Close the inner end of a wheel motor, hold its rear bearing, and give the parking brake something to rub on. Distances run outward from the housing's end face.

The housing is 106 mm in diameter with an 85.04 mm bore, and six M5 tie screws pass on a 96 mm circle. The bearing is a 6002 (15 × 32 × 9), from 3 mm inside the face to 6 mm outside; its outer ring must be free to move a little endwise. The brake's 62 mm lined disc rubs on a plane 8 mm out, and three M4 screws on a 72 mm circle, each midway between two tie screws, hold the brake. A cap is centred on the outside, bore 106.05.

The brake gives 4 N m and puts up to 1.6 kJ into this part and the disc in an emergency stop down a ramp. We need 100 a year.

The brake decides the material. Its lining rubs directly on the outer face, where aluminium would score, so the shield is turned from C45. It is zinc plated, but the outer face and the bearing seat are masked and stay bare: soft zinc would smear into the lining and cost brake torque, and on the seat it could keep the ring from floating. It weighs about 0.6 kg; if it took all 1.6 kJ of a stop, it would warm by only about 6 K.

It is a disc 106 mm across and 8 mm thick with an 85 mm spigot, 3 mm long, that centres it in the housing. Spigot and 32 mm bearing seat are cut in one chucking, so the shaft runs true to the stator. The seat is 9.3 mm deep for a 9 mm bearing: the ring can float 0.3 mm and doesn't jam when the shaft warms. A lip with a 26 mm bore stops it.

The tie screws have 5.5 mm holes. The three M4 brake threads lie where the spigot backs the disc, so they are 11 mm long.

CAD program (OpenSCAD, mm):

```openscad
// End shield. The housing's end face is at z = -57, and outward is -z.

$fn = 96;

MOTOR_D = 106;
STATOR_D = 85;
TIE_R = 48;
TIES = 6;
SHIELD_Z = [-65, -57];
SPIGOT_Z = -54;
BRAKE_R = 36;
BRAKE_BOLTS = 3;
BEARING_Z = -63;
BEARING_D = 32;
BORE_D = 26;
TAP_D = 4;
CLEAR_D = 5.5;
edge = 0.5;
eps = 0.01;

module ring(r, count, start = 0) {
    for (k = [0 : count - 1])
        rotate([0, 0, start + 360 * k / count])
            translate([r, 0, 0])
                children();
}

module drill(d, z0, z1) {
    translate([0, 0, z0 - eps])
        cylinder(d = d, h = z1 - z0 + 2 * eps);
}

// (radius, z), each free edge with its lead-in chamfer.
module half_section() {
    seat_z = BEARING_Z - 0.3;
    outer = [
        [MOTOR_D / 2 - edge, SHIELD_Z[0]],
        [MOTOR_D / 2, SHIELD_Z[0] + edge],
        [MOTOR_D / 2, SHIELD_Z[1] - edge],
        [MOTOR_D / 2 - edge, SHIELD_Z[1]],
        [STATOR_D / 2, SHIELD_Z[1]],
        [STATOR_D / 2, SPIGOT_Z - edge],
        [STATOR_D / 2 - edge, SPIGOT_Z]
    ];
    inner = [
        [BEARING_D / 2 + edge, SPIGOT_Z],
        [BEARING_D / 2, SPIGOT_Z - edge],
        [BEARING_D / 2, seat_z],
        [BORE_D / 2 + edge, seat_z],
        [BORE_D / 2, seat_z - edge],
        [BORE_D / 2, SHIELD_Z[0] + edge],
        [BORE_D / 2 + edge, SHIELD_Z[0]]
    ];
    polygon(concat(outer, inner));
}

difference() {
    rotate_extrude($fn = 360) half_section();
    ring(TIE_R, TIES) drill(CLEAR_D, SHIELD_Z[0], SHIELD_Z[1]);
    ring(BRAKE_R, BRAKE_BOLTS, 30) drill(TAP_D, SHIELD_Z[0], SPIGOT_Z);
}
```
